- Finger nut that sets the cutting depth of a small hand plane. It travels along a fixed stud and carries a fork with it.
- Stud: M7 x 1, left-hand, steel, 27.5 mm long.
- Fork: two prongs 10.2 mm apart astride the nut, with rounded sides 4.8 mm across, measured along the stud. They rock by up to 13 degrees.
- From the fork's centre at the zero setting, the stop face on the frog lies 6.4 mm ahead. The fork must have moved 2.7 mm forward when the nut meets it. It also travels 4.3 mm backward.
- Room: 23 mm in diameter, and 11.5 mm behind the fork's centre. With the fork at its rearmost, the rear handle lies just beyond.
- Load: 0.4 N·m from hard fingers, about 260 N of thrust on the fork.
- Turned by one fingertip, often dusty; little lost motion.
- 1,500 a year.

Free-machining brass runs well on a steel stud and turns quickly, so the nut comes from bar, with groove, knurl and left-hand thread cut in one chucking.

The groove is 4.95 mm wide for the 4.8 mm fork: 0.15 mm of play lets the fork rock without adding much lost motion. Its neck is 9.6 mm across, to pass between prongs 10.2 mm apart, and still leaves 1.3 mm of brass over the thread. Collars of 13 mm on both sides take the thrust. The front one is 1.2 mm thick, which puts the nut's face 3.7 mm ahead of the fork's centre, so it meets the frog after 2.7 mm.

The finger works on two knurled rims of 21.5 mm, inside the 23 mm allowed. They sit behind the groove, towards the hand, and end 10.2 mm behind the fork's centre. The thread runs the full 13.85 mm, which steadies the nut on its stud.

The model, in CadQuery:

```python
"""Depth nut. Its front face, which meets the frog, lies at z = 0 and +z points back to the hand; the fork's centre is at z = 3.7."""

import cadquery as cq

stud_d = 7
nut_d, rim_w, rim_edge, rim_gap, rim_gap_d, knurl_count, knurl_depth = 21.5, 2, 0.3, 1.3, 19, 84, 0.2
collar_d, neck_d, flange_t, groove_w, collar_t = 13, 9.6, 1.2, 4.95, 2.4
nut_l = flange_t + groove_w + collar_t + 2 * rim_w + rim_gap

steps = ((collar_d, flange_t), (neck_d, groove_w), (collar_d, collar_t), (nut_d, rim_w), (rim_gap_d, rim_gap), (nut_d, rim_w))
nut = cq.Workplane("XY")
for k, (d, length) in enumerate(steps):
    z = sum(step[1] for step in steps[:k])
    nut = nut.union(cq.Workplane("XY", origin=(0, 0, z)).circle(d / 2).extrude(length))
nut = nut.edges("%CIRCLE").edges(cq.selectors.RadiusNthSelector(-1)).chamfer(rim_edge)

# knurl on both rims
knurl = (
    cq.Workplane("XY")
    .polarArray(nut_d / 2, 0, 360, knurl_count)
    .polygon(4, 2 * knurl_depth)
    .extrude(nut_l)
)
bore = cq.Workplane("XY").circle(stud_d / 2).extrude(nut_l)

result = nut.cut(knurl).cut(bore)
```
